- Holds four leg servos at the front of a walking robot and carries its two mandibles.
- Datum: chassis floor, midway between the front hips; y forward, z up.
- Servo cases: 12.4 wide, 22.8 high, centred at y = ±8.25, reaching in from the flanks (x = ±25) to x = ±6.5. Upper flange holes at z = 25.6; leads leave upward at x = ±11 and run back to a board behind y = -20.
- Chassis: screws from below at (±19, 0); a 2.6 round hole at (-20, -16.8) and a 2.6 x 3.6 slot at (20, -16.8).
- Mandibles stand on top at z = 28: screws at (±8.2, 0) and (±13.6, 0), 2.4 x 2 pins at (±12, -4.2). Each screw pulls up to 80 N.
- Shell screws from above at (±13, -16.8).
- Two 7.8 x 4.5 sensor plugs pass down through the top, near y = 15.
- 20 a year, indoors.

Four servos have to go in with their leads attached, so the underside is open. A 4.8 mm roof stands on a rear wall and two posts, and the cases are laid in from below. The posts are 3.7 mm thick, which leaves the 12.4 mm cases bays of 12.8 mm.

Ducts 3.6 mm deep in the roof take the leads to the centre and out at the back. They stop at x = ±16.5, 2 mm short of the ends of the flange-screw pilots.

The mandible screws stand over the posts, so their 6.5 mm pilots run on into solid material below the roof. The screws grip the roof right above the posts, which take the 80 N. A 13 x 7 mm slot passes one sensor plug beside the other's lead. A bowed 2 mm wall closes the front.

PETG is tough enough for thread-forming screws. Printed on its top, the piece has posts, pins and ducts all facing up.

The part in CadQuery (millimetres):

```python
"""Head mount."""

import cadquery as cq

FLANGE_HOLES = 28
HIP_GAP = 16.5
DECK_X = 25
BAY_H = 23.2
DECK_T = 4.8
BAY_W = 12.8  # a servo is laid into the open underside of its deck, and its lead into the duct
DECK_H = BAY_H + DECK_T
DECK_IN, NOSE_SIDE, NOSE_TIP = 19, 15.5, 22
WALL, PLAY, EDGE = 2, 0.2, 0.8
POST_W, DECK_OUT = HIP_GAP - BAY_W, (HIP_GAP + BAY_W) / 2
POST_IN = 6
DUCT_X = 16.5
DUCT_Z = 26.8
GATE_X = 9
LEAD_W = 3.8
DECK_SCREW_X = 19
DECK_PIN_X = 20
PIN_D = 2.4
PIN_H = 2
PIN_HOLE = PIN_D + PLAY
PIN_HOLE_DEPTH = PIN_H + 0.6
END_WALL_Y = (DECK_IN + DECK_OUT) / 2
PILOT = 1.6
LEAD_IN = 0.3
PILOT_L = 6.5
PILOT_LONG = 7
SHELL_SCREW_X = 13
JAW_SCREWS_X = (8.2, 13.6)
JAW_PIN = (12, -4.2)
NOSE_SLOT, NOSE_SLOT_X, NOSE_SLOT_Y = (13, 7), 4.6, 15.3  # a PHR-3 plug of 7.8 x 4.5 passes here beside the other ranger's lead


def both(x, y):
    """A place and its twin across x = 0."""
    return [(-x, y), (x, y)]


def block(xs, ys, zs):
    """A box between two values on each axis."""
    size = [abs(b - a) for a, b in (xs, ys, zs)]
    return cq.Workplane("XY").box(*size, centered=False).translate((min(xs), min(ys), min(zs)))


def holes(body, plane, places, d, depth):
    """Holes into the body from places on a plane that faces outward, with a 90 degree mouth."""
    return (
        body.copyWorkplane(cq.Workplane(plane))
        .pushPoints(places)
        .cskHole(d, d + 2 * LEAD_IN, 90, depth)
    )


def pins(places):
    """Locating pins that point down, with a lead-in."""
    return (
        cq.Workplane("XY")
        .pushPoints(places)
        .circle(PIN_D / 2)
        .extrude(-PIN_H)
        .faces("<Z")
        .chamfer(LEAD_IN)
    )


def nose_plan(z, back, inset=0):
    """The head from above, drawn at height z: straight flanks and a bowed front."""
    side, x = NOSE_SIDE - inset, DECK_X
    return (
        cq.Workplane("XY", origin=(0, 0, z))
        .moveTo(-x, side)
        .lineTo(-x, back)
        .lineTo(x, back)
        .lineTo(x, side)
        .threePointArc((0, NOSE_TIP - inset), (-x, side))
        .close()
    )


TOP_SCREW_H = BAY_H / 2 + FLANGE_HOLES / 2
TOP = cq.Plane(origin=(0, 0, DECK_H), xDir=(1, 0, 0), normal=(0, 0, 1))
BOTTOM = cq.Plane(origin=(0, 0, 0), xDir=(1, 0, 0), normal=(0, 0, -1))

# A plate on a rear wall and two posts, over four servos. +y points forward.
head = (
    nose_plan(BAY_H, -DECK_IN)
    .extrude(DECK_T)
    .faces(">Z")
    .edges("|Y or %CIRCLE")
    .chamfer(EDGE)
)
for s in (-1, 1):
    head = head.union(block((s * GATE_X, s * DECK_X), (-DECK_IN, -DECK_OUT), (0, BAY_H)))
    head = head.union(block((s * POST_IN, s * DECK_X), (-POST_W / 2, POST_W / 2), (0, BAY_H)))

# Ducts for the leads
head = (
    head.cut(block((-GATE_X, GATE_X), (-DECK_IN, -DECK_OUT), (BAY_H, DUCT_Z)))
    .cut(block((-DUCT_X, DUCT_X), (-DECK_OUT, (LEAD_W - HIP_GAP) / 2), (BAY_H, DUCT_Z)))
    .cut(block((-POST_IN, POST_IN), (-HIP_GAP / 2, POST_W / 2), (BAY_H, DUCT_Z)))
    .cut(block((-DUCT_X, DUCT_X), (POST_W / 2, (HIP_GAP + LEAD_W) / 2), (BAY_H, DUCT_Z)))
)

head = head.union(pins(both(DECK_PIN_X, -END_WALL_Y)))
head = holes(head, BOTTOM, both(DECK_SCREW_X, 0), PILOT, PILOT_L)
head = holes(head, TOP, both(SHELL_SCREW_X, -END_WALL_Y), PILOT, PILOT_LONG)
for s in (-1, 1):
    flank = cq.Plane(origin=(s * DECK_X, 0, TOP_SCREW_H), xDir=(0, 1, 0), normal=(s, 0, 0))
    head = holes(head, flank, both(HIP_GAP / 2, 0), PILOT, PILOT_L)

# Bowed face, hollow behind
face = nose_plan(0, DECK_OUT).extrude(BAY_H).cut(nose_plan(0, 0, WALL).extrude(BAY_H))
head = head.union(face)

nose_slot = (
    cq.Workplane(TOP)
    .center(NOSE_SLOT_X, NOSE_SLOT_Y)
    .rect(*NOSE_SLOT)
    .extrude(-DECK_T)
    .edges("|Z")
    .fillet(1.5)
)
head = head.cut(nose_slot)
head = holes(head, TOP, [p for x in JAW_SCREWS_X for p in both(x, 0)], PILOT, PILOT_L)
head = holes(head, TOP, both(*JAW_PIN), PIN_HOLE, PIN_HOLE_DEPTH)

result = head
```
